A pallet truck's load roller is 70 mm wide and turns on two sealed 6204 bearings, one pressed into each end to a depth of 14 mm. Their outer rings rest on shoulders in the roller. Nothing yet supports the inner rings from between.

The axle is a plain 20 mm pin. The inner rings measure 28.6 mm outside, and the roller's bore between the bearings is 41 mm. When the truck turns, the floor pushes each roller sideways with up to 1.8 kN. That push must not cross from one bearing to the other through the balls.

The rollers run close to a dusty floor that is sometimes mopped. Each truck has four of them, which makes 800 spacers a year.

A plain sleeve between the inner rings carries the side push from one to the other. Its length has to match the distance between the roller's shoulders: 70 − 2 × 14 = 42 mm. A longer sleeve would press on both rows of balls, and a shorter one would leave the rings unsupported, so the faces are turned square and to length.

The bore is 20.5 mm, which slips over the 20 mm axle without needing a fit. The outside is 26 mm. That bears on the inner rings' faces but stays inside their 28.6 mm edge, clear of the seals, and 7.5 mm away from the turning roller.

The section is 201 mm², so 1.8 kN gives 9 MPa. S235 bright bar is enough, drilled and faced on the lathe. Zinc plating keeps it from rusting onto the axle.

The model, in CadQuery:

```python
"""Bearing spacer. Lies between a load roller's inner rings, so that no side load passes through both rows of balls."""

import cadquery as cq

ROLLER = (80, 70)
BEARING_6204 = (20, 47, 14, 28.6)
BEARING_SPACER = (20.5, 26)

bore, d = BEARING_SPACER
half_length = ROLLER[1] / 2 - BEARING_6204[2]

spacer = (
    cq.Workplane("XY")
    .workplane(offset=-half_length)
    .circle(d / 2)
    .circle(bore / 2)
    .extrude(2 * half_length)
)

result = spacer
```
